Thirteen square lights show through each cheek of a robot's dark face window, and this part spreads the light of the LEDs behind them. From the centre of a 4 x 4 grid with 19 mm pitch, on the window's outer face, the window has 16 mm square openings with 3.5 mm corners in rows of four, four, three and two from the bottom, all starting at the same side; the window is 3 mm thick and bows outward, with a radius of 1150 mm across and about 2700 mm up and down, its openings run straight along the robot, 9° off the grid's axis, and are true to the grid 1.5 mm deep, the housing behind has a 78.6 mm square pocket with its ledge 7 mm deep, and the LEDs lie 18 mm deep. The right cheek mirrors the left, both see sun and rain, and 400 are needed a year.

Thirteen loose diffusers would mean thirteen bonds, so one plate carries them all. It is milled from opal acrylic, which scatters the light and stands sunlight; 400 a year don't call for a mould.

The flange is 78 mm square and 2 mm thick, with 0.3 mm of play in the pocket. Thirteen pads, 15 mm square, rise 5 mm from it, level with the window's outer face on the axis. The window bows away from there, so the outermost corners stand 36² / 2 x (1/1150 + 1/2700) = 0.8 mm proud. Square to the window, the pads would leave 0.5 mm in each opening; the 9° slant takes up to 0.3 mm of that on one side, and 0.2 mm is left at the tightest. That is less than the play in the pocket, so 0.3 mm shims centre the lens while its bond sets. The flange's front stays 2 mm behind the window on the axis, so only the pads show.

Between neighbouring pads 4 mm remain, room for a small end mill at 5 mm depth. The pads' 3.5 mm corners match the openings.

The 4-4-3-2 pattern is symmetric about its diagonal. Turned a quarter turn it becomes its own mirror image, so the same lens serves both cheeks.

CAD program (build123d, mm):

```python
"""Lamp lens."""

from build123d import *

LAMP_PITCH = 19
LAMP_PAD = 15
LAMP_ROWS = (4, 4, 3, 2)


def pad(wide, high, start, end, at=((0, 0),), radius=0, on=Plane.XY, mode=Mode.ADD):
    with BuildSketch(on.offset(start)) as sketch:
        with Locations(*at):
            if radius == high / 2:
                SlotOverall(wide, high)
            elif radius:
                RectangleRounded(wide, high, radius)
            else:
                Rectangle(wide, high)
    extrude(sketch.sketch, end - start, dir=on.z_dir, mode=mode)


def lamp_grid():
    """The thirteen lamps of one cheek, with the two tall columns at +x."""
    return [((1.5 - column) * LAMP_PITCH, (row - 1.5) * LAMP_PITCH) for row, count in enumerate(LAMP_ROWS) for column in range(count)]


with BuildPart() as part:
    pad(78, 78, -7, -5, radius=4)
    pad(LAMP_PAD, LAMP_PAD, -5, 0, lamp_grid(), 3.5)

result = part.part
```
